Lift-off panels close two openings in a robot's covers. Hooks hold each panel at the top. At the bottom, two of these parts on its back stand on the opening's lower edge and carry it.

- The panel's back is 2 mm in front of the wall, and the wall is 1.5 mm thick.
- There are 12 mm of free depth behind the panel's back.
- A panel weighs about 2 kg.
- It is tilted by about 2° as it goes in, by feel, so the part must find its way over the edge.
- Panels are sheet steel and are coated afterwards.
- Four per machine, 400 a year.

Each rest carries about 10 N, so handling settles its size, not strength. It is a plain stud of S235, 15 mm across and 7 mm long, turned from bar and welded to the panel's back. Being round, it needs no alignment when it is welded on.

The wall's edge lies between 2 and 3.5 mm from the panel. The stud is at full diameter up to 5 mm, so the edge always bears on the straight part. The last 2 mm are chamfered, and this cone guides the tilted panel over the edge.

At 7 mm the stud leaves 5 mm of the free depth unused. It gets its coating together with the panel.

The model, in CadQuery:

```python
"""Panel rest."""

import cadquery as cq

REST_D = 15

# stands on the sill
result = cq.Workplane("XY").circle(REST_D / 2).extrude(7).faces(">Z").edges().chamfer(2)
```
